A nurse locks or frees a hospital table's wheels by stepping on either end of a rocking steel bar, and each end needs a tread for the shoe. The bar is 6 mm thick, ends 110 mm from its shaft and is 12 mm high at the tip; the tread sits on its outer face near that tip, takes a 300 N push anywhere on it, and may stand out no more than 57 mm, where the handwheel's handle above also ends. Shoes, mops and disinfectant reach it every day, and 160 are wanted each year.

The tread is a small cantilever, so its root sets the thickness. I make it 42 mm deep and 36 mm long, in 4 mm S355. A 300 N push at the very edge gives 12.6 N m on a 96 mm³ section, or 131 MPa, well under the steel's 355.

The 42 mm gives the ball of a shoe something to land on and stays 15 mm inside the room allowed. The inner edge is left straight and square, so that it can be welded flat to the bar along its full 36 mm. The two outer corners are rounded to 8 mm for the sake of passing ankles.

It is a flat laser-cut blank with no bend and no hole, and the same piece fits all four places. It is painted together with the bar.

The part in CadQuery (millimetres):

```python
"""Pedal pad."""

import cadquery as cq

result = (
    cq.Workplane("XY", origin=(0, 0, -2))
    .rect(42, 36)
    .extrude(4)
    .translate((21, 0, 0))
    .edges("|Z and >X")
    .fillet(8)
)
```
